Beside the stone on a robot's carving table lies a second surface, for tools and for a mason who kneels there. This is that surface.

- It lies on 30 mm square steel tubes that run the table's length, 1,440 mm. From the table's middle their centre lines are at 281, 468 and 655 mm.
- The board under the stone ends 140 mm from the table's middle; this one starts there. The table's frame ends at 690 mm.
- The tubes have 9 mm holes, 480 mm either side of the middle of their length, for M8 countersunk screws with nuts below. The third tube lies on the table's frame, where no nut can be fitted.
- Load: 1 kN on any spot, also on the unsupported edge.
- Constantly wet; knocked by tools and stone chips, so it must be cheap to replace.
- 300 a year.

Plywood suits a surface that gets knocked and replaced: it is cheap, kind to knees and tools, and needs only a saw and a drill. As it is constantly wet here, it must be birch plywood with waterproof glue (EN 314-2, class 3), painted all over, also on its edges and in its holes.

The board is 560 × 1,520 mm. It covers the frame's edge by 10 mm and the tubes' ends by 40 mm each, so that water drips off clear of the steel.

The thickness comes from the inner edge, which overhangs the first tube by about 126 mm. With 1 kN there, carried by some 300 mm of board, 18 mm gives 1,000 × 126 / (300 × 18² / 6) = 8 MPa. At a corner only about half as much board carries it, which gives 1,000 × 126 / (150 × 18² / 6) = 16 MPa. Birch plywood breaks at 30 MPa or more when dry and at some 20 MPa when wet, so it bears this too, with little to spare; softwood plywood may not.

Four 9 mm holes match those in the first two tubes. They are countersunk to 17.9 mm, so that the M8 heads lie flush and nobody kneels on them. The third tube only supports the board.

CAD program (build123d, mm):

```python
"""Side board. x runs outward from its inner edge, which lies 140 mm from the table's middle; y starts at the middle of its length, and z at its underside."""

import math
from typing import NamedTuple
from build123d import *

STOCK = 4  # machining stock on castings
PITCH = {3: 0.5, 4: 0.7, 5: 0.8, 6: 1, 8: 1.25, 10: 1.5, 12: 1.75, 16: 2, 20: 2.5, 24: 3}  # ISO 261
CLEAR = {4: 4.5, 5: 5.5, 6: 6.6, 8: 9, 10: 11, 12: 13.5, 16: 17.5, 20: 22, 24: 26}  # ISO 273
POINT = math.tan(math.radians(31))  # a 118 degree drill point, per mm of radius


def up(z, x=0, y=0):
    return Plane((x, y, z), (1, 0, 0), (0, 0, 1))


def shifted(plane, x, y):
    return Plane(plane.from_local_coords((x, y)), plane.x_dir, plane.z_dir)


class Seat(NamedTuple):
    """A round machined face, recess or bore, from its floor up to depth. core: the hole that is there before; lead: the chamfer of a fit."""
    floor: Plane
    d: float
    depth: float = STOCK + 1
    core: float = 0
    lead: float = 0

    def solids(self):
        r, lead, inner = self.d / 2, self.lead, max(self.core / 2 - 3, 0)
        return [turned([(inner, 0), (r, 0), (r, self.depth - lead), *([(r + lead, self.depth)] if lead else []), (inner, self.depth)], self.floor)]


class Pocket(NamedTuple):
    """A milled keyway or window with round corners; without a radius, a pad that is faced all over."""
    floor: Plane
    length: float
    width: float
    depth: float = STOCK + 1
    radius: float = 0

    def solids(self):
        with BuildSketch(self.floor) as outline:
            if self.radius == self.width / 2:
                SlotOverall(self.length, self.width)
            elif self.radius:
                RectangleRounded(self.length, self.width, self.radius)
            else:
                Rectangle(self.length, self.width)
        return [Solid.extrude(outline.sketch.face(), self.floor.z_dir * self.depth)]


class Holes(NamedTuple):
    """Holes that are drilled, tapped, reamed or spot-faced to depth. sunk: diameter and depth of a counterbore; lead: of a countersink; fine: the pitch of a fine thread."""
    mouth: Plane
    spots: list
    d: float
    depth: float
    kind: str = "drill"
    sunk: tuple = ()
    lead: float = 0
    fine: float = 0

    def pitch(self):
        return self.fine or PITCH[self.d]

    def drill(self):
        """Diameter and depth of the drill that goes first."""
        if self.kind == "tap":
            return round(self.d - self.pitch(), 2), self.depth + 2 * self.pitch()
        return {"drill": (self.d, self.depth), "spot": (self.d, self.depth), "ream": (self.d - 0.3, self.depth)}[self.kind]

    def solids(self):
        (first, deep), r = self.drill(), self.d / 2
        mouth = [(self.sunk[0] / 2, 0), (self.sunk[0] / 2, -self.sunk[1]), (r, -self.sunk[1])] if self.sunk else [(r + self.lead, 0), *[(r, -self.lead)] * bool(self.lead)]
        below = [(first / 2, -self.depth), (first / 2, -deep)] if deep > self.depth else [(first / 2, -deep)] * (first < self.d)
        hole = turned([(0, 0), *mouth, (r, -self.depth), *below, (0, -deep - POINT * first / 2 * (self.kind != "spot"))])
        return [hole.moved(shifted(self.mouth, *spot).location) for spot in self.spots]

    def threads(self):
        ends = lambda spot, z: list(self.mouth.from_local_coords((*spot, z)))
        return [{"male": False, "d": self.d, "pitch": self.pitch(), "from": ends(s, 0), "to": ends(s, -self.depth)} for s in self.spots]


TABLE_W = 1380
TUBE_W = 70
SLAT_COUNT = 8
SLATS_X = [(TABLE_W - TUBE_W) * (k / (SLAT_COUNT - 1) - 0.5) for k in range(SLAT_COUNT)]
BOARDS = {"left": (-700, 840, 30), "right": (140, 560, 18)}  # from x, width, thickness
BOARD_BOLTS, BOARD_BOLT_Y, SUNK_HEAD = {"left": ((1, 4), 80), "right": ((5, 6), 60)}, 480, 17.9  # slats, length; ISO 10642 M8
BOARD_L = 1520
ROD_SPOTS = [(20, -742), (820, -742)]


def turned(points, at=Plane.XY, radius=0, only=None):
    """A solid of revolution about the z of a plane, from its (r, z) outline, with its corners rounded: all, or only these."""
    with BuildPart() as piece:
        with BuildSketch(Plane(at.origin, seam := at.x_dir * -0.6 + at.y_dir * 0.8, seam.cross(at.z_dir))):
            Polygon(*points, align=None)
            if radius:
                fillet([v for v in vertices() if v.X > 1 and (only is None or any(math.dist((v.X, v.Y), p) < 0.01 for p in only))], radius)
        revolve(axis=Axis(at.origin, at.z_dir))
    return piece.part.solid()


def machined(blank, *features):
    """The blank less its machined features."""
    with BuildPart() as piece:
        add(blank)
        for kinds in (Seat, Pocket, Holes):
            if cuts := [solid for feature in features if isinstance(feature, kinds) for solid in feature.solids()]:
                add(cuts, mode=Mode.SUBTRACT)
    return piece.part


def board_holes(side):
    """Countersunk holes over the slats that a board is bolted to; the left board also has those of the tie rods."""
    (start, _, thickness), (slats, _) = BOARDS[side], BOARD_BOLTS[side]
    bolts = Holes(up(thickness), [(SLATS_X[k] - start, y) for k in slats for y in (-BOARD_BOLT_Y, BOARD_BOLT_Y)], CLEAR[8], thickness + 1, lead=(SUNK_HEAD - CLEAR[8]) / 2)
    return [bolts, Holes(up(thickness), ROD_SPOTS, CLEAR[12], thickness + 1)] if side == "left" else [bolts]


side = "right"

_, width, thickness = BOARDS[side]
with BuildPart() as board:
    with BuildSketch():
        Rectangle(width, BOARD_L, align=(Align.MIN, Align.CENTER))
    extrude(amount=thickness)

result = machined(board.part, *board_holes(side))
```
